This is the table on which a six-axis arm stands, on a carriage that runs along a track.

**From the plate's centre (x across, y along the track)**
- Below: two brackets, 570 mm long, with flat tops from x = 295 to 339 on each side. Each has five M8 threads at x = 321, y = 0, ±111 and ±222.
- Above: the arm's base, held by four M16 screws from above on a 330 mm square, and located by two 12 mm pins at x = ±145, y = 145.

**Loads**
- Arm and payload 2.6 kN. In a crash, 5,100 N m tips it, in any direction, since the arm swings all round.

**Also**
- A fixed hood passes 8 mm below the plate.
- The carriage starts and stops often, so weight counts.
- The arm must stand square to the track.
- No screw heads above the surface outside the base, since powder is wiped off.
- 100 a year.

A flat table with many holes is quickest as laser-cut plate, here S235, 678 x 600 mm. Both faces are ground to a thickness of 18.1 mm, because raw plate would tilt the arm.

Nine 90 mm holes take off 8 kg. The ten M8 holes are countersunk, so the top wipes clean. The M16 holes are tapped in the plate itself, and the pin holes are 11.98 mm for a press fit.

The weak line runs through the M16 holes, where about 326 mm of width is left. In a crash across the track the bracket reaction is 5,100 / 0.59 = 8.6 kN. At 130 mm from the bracket's inner edge, with the weight added, that makes about 1,290 N m, or 73 MPa.

Along the track it is worse, since the two M16 screws at one end push and those at the other pull, each pair with 5,100 / 0.33 = 15.5 kN. Each half of the plate then carries 7.7 kN to each bracket: with the weight, about 1,090 N m on 163 mm of width, or 122 MPa. The worst direction lies between, some 60 degrees from straight across, where one bracket takes 8.9 kN from one half: about 1,240 N m, or 139 MPa. S235 of this thickness yields at 225 MPa, so the plate holds.

The model, in FreeCAD:

```python
"""Arm plate."""

import FreeCAD as App
import Part
from FreeCAD import Vector

CLEAR = {3: 3.4, 4: 4.5, 5: 5.5, 6: 6.6, 8: 9, 10: 11, 12: 13.5, 16: 17.5, 20: 22}  # clearance holes, ISO 273
ARM_PLATE_T = 18.1
SLIDE, ARM_PLATE = (678, 570), (678, 600)
BRACKET_RIB = 15
POCKET_PITCH = (SLIDE[1] - BRACKET_RIB) / 5
POCKETS = [k * POCKET_PITCH for k in range(-2, 3)]
BRACKET_SCREW_X = 321
HAND_HOLE, HAND_PITCH = 90, (145, 245)
BASE_FOOT = 165
BASE_BOLTS = [(x, y) for x in (-BASE_FOOT, BASE_FOOT) for y in (-BASE_FOOT, BASE_FOOT)]


def holes(z, points, d, depth, cone=None):
    """Tools for holes down from height z, with a 90 degree countersink or lead-in."""
    steps = [(cone, 0), (d, (d - cone) / 2)] if cone else [(d, 0)]
    tool = turned([(0, 0), *steps, (d, -depth), (0, -depth)])
    return [tool.translated(Vector(x, y, z)) for x, y in points]


def turned(profile):
    """A solid of revolution about the z axis, from corners given as (diameter, z)."""
    corners = [Vector(d / 2, 0, z) for d, z in profile]
    face = Part.Face(Part.makePolygon(corners + corners[:1]))
    return face.revolve(Vector(0, 0, 0), Vector(0, 0, 1), 360)


BASE_PINS = [(-BASE_FOOT + 20, BASE_FOOT - 20), (BASE_FOOT - 20, BASE_FOOT - 20)]


def plate(size, t, radius=0):
    """A flat blank on z = 0."""
    blank = Part.makeBox(size[0], size[1], t, Vector(-size[0] / 2, -size[1] / 2, 0))
    if radius:
        blank = blank.makeFillet(radius, [e for e in blank.Edges if e.BoundBox.ZLength > t / 2])
    return blank


BRACKET_SCREWS = [(s * BRACKET_SCREW_X, y) for s in (-1, 1) for y in POCKETS]
HAND_HOLES = [(i * HAND_PITCH[0], j * HAND_PITCH[1]) for i in (-1, 0, 1) for j in (-1, 0, 1)]

table = plate(ARM_PLATE, ARM_PLATE_T, 4)
tools = holes(ARM_PLATE_T, HAND_HOLES, HAND_HOLE, ARM_PLATE_T)
tools += holes(ARM_PLATE_T, BRACKET_SCREWS, CLEAR[8], ARM_PLATE_T, cone=18.2)
tools += holes(ARM_PLATE_T, BASE_BOLTS, 16, ARM_PLATE_T)
tools += holes(ARM_PLATE_T, BASE_PINS, 11.98, ARM_PLATE_T)

result = table.cut(tools)
Part.show(result)
```
